We need a stiff inner floor for a drone's body. It lies on the flat belly of a 1 mm aluminium shell and carries the circuit boards, at 45.6 V. Datum: the body's centre, x right, y forward.

- The belly is flat to radius 145; the floor enters through a 296 mm hatch.
- M4 leg bolts: four each round (±80, ±74), on 16 x 28. They pull up to 550 N a group.
- M4 post screws at (±62, ±36).
- M3 standoffs with 4.2 shanks: six at radius 54, from 30 degrees in steps of 60; four on 62 x 36 round (0, -102); four on 64 x 34 round (0, 102).
- Six radial ribs, 2 thick, with tabs 6 long at radius 134, at the same six angles.
- A nut 19 across flats at (102, -36) and a 14 mm vent at (-110, 0) sit directly on the belly.
- As light as possible; 200 a year.

Boards at 45.6 V stand just above this floor, so I want an insulator. Phenolic laminate, 2 mm thick, is one, and it is routed flat with every hole in the same set-up.

The disc is 282 across: it passes the hatch with 7 mm to spare on each side and stays 4 mm inside the belly's flat. Bonded down, it thickens the shell where the legs and posts pull.

Bolt holes are 4.5 for M4, and the standoff holes 4.2. The rib slots are 8.6 x 2.2, which leaves 0.1 on each face of a rib for adhesive.

Material stays round the bolts, standoffs and tabs and goes elsewhere: an 88 mm hole in the middle, four rectangular windows and nine round ones take out about 30% of the area. One window bares the belly for the vent, and a 27 mm hole leaves room round the nut.

CAD program (build123d, mm):

```python
"""Floor."""

from math import cos, radians, sin
from build123d import *

ARM_COUNT = 6
ARM_ANGLES = [k * 360 // ARM_COUNT for k in range(ARM_COUNT)]
BOND = 0.1  # adhesive gap
PORT_AT = (102, -36)
PLY = 2
FLOOR_R = 141
RIB_TAB = 6
RIB_TAB_R = 134
RIB_ANGLES = [a + 30 for a in ARM_ANGLES]
POST_X = 62
POST_Y = 36
STANDOFF_HOLE = 4.2
LEG_Y = 74
BLOCK_X = 80
BLOCK_BOLTS = (16, 28)
POWER_HOLE_R = 54
REGULATOR_Y = -102
REGULATOR_HOLES = (62, 36)
FC_Y = 102
FC_HOLES = (64, 34)
CUT = Mode.SUBTRACT


def corners(width, depth, x=0, y=0):
    return [(x + i * width / 2, y + j * depth / 2) for i, j in ((1, 1), (-1, 1), (-1, -1), (1, -1))]


def polar(radius, angles):
    return [(radius * cos(radians(a)), radius * sin(radians(a))) for a in angles]


POSTS = corners(2 * POST_X, 2 * POST_Y)
BLOCKS = corners(2 * BLOCK_X, 2 * LEG_Y)
LEG_BOLTS = [p for at in BLOCKS for p in corners(*BLOCK_BOLTS, *at)]
POWER_HOLES = polar(POWER_HOLE_R, RIB_ANGLES)
BOARD_SCREWS = POWER_HOLES + corners(*REGULATOR_HOLES, 0, REGULATOR_Y)
FC_SCREWS = corners(*FC_HOLES, 0, FC_Y)

with BuildPart() as floor:
    with BuildSketch():
        Circle(FLOOR_R)
        Circle(44, mode=CUT)
        with Locations((0, FC_Y), (0, REGULATOR_Y)):
            RectangleRounded(40, 44, 8, mode=CUT)
        with PolarLocations(96, 2):
            RectangleRounded(66, 34, 10, mode=CUT)
        with Locations(corners(72, 124)):
            Circle(13, mode=CUT)
        with Locations(*corners(110, 206), PORT_AT):
            Circle(13.5, mode=CUT)
        with PolarLocations(RIB_TAB_R, ARM_COUNT, RIB_ANGLES[0]):
            SlotOverall(RIB_TAB + 2.6, PLY + 2 * BOND, mode=CUT)
        with Locations(LEG_BOLTS + POSTS):
            Circle(2.25, mode=CUT)
        with Locations(BOARD_SCREWS + FC_SCREWS):
            Circle(STANDOFF_HOLE / 2, mode=CUT)
    extrude(amount=PLY)

result = floor.part
```
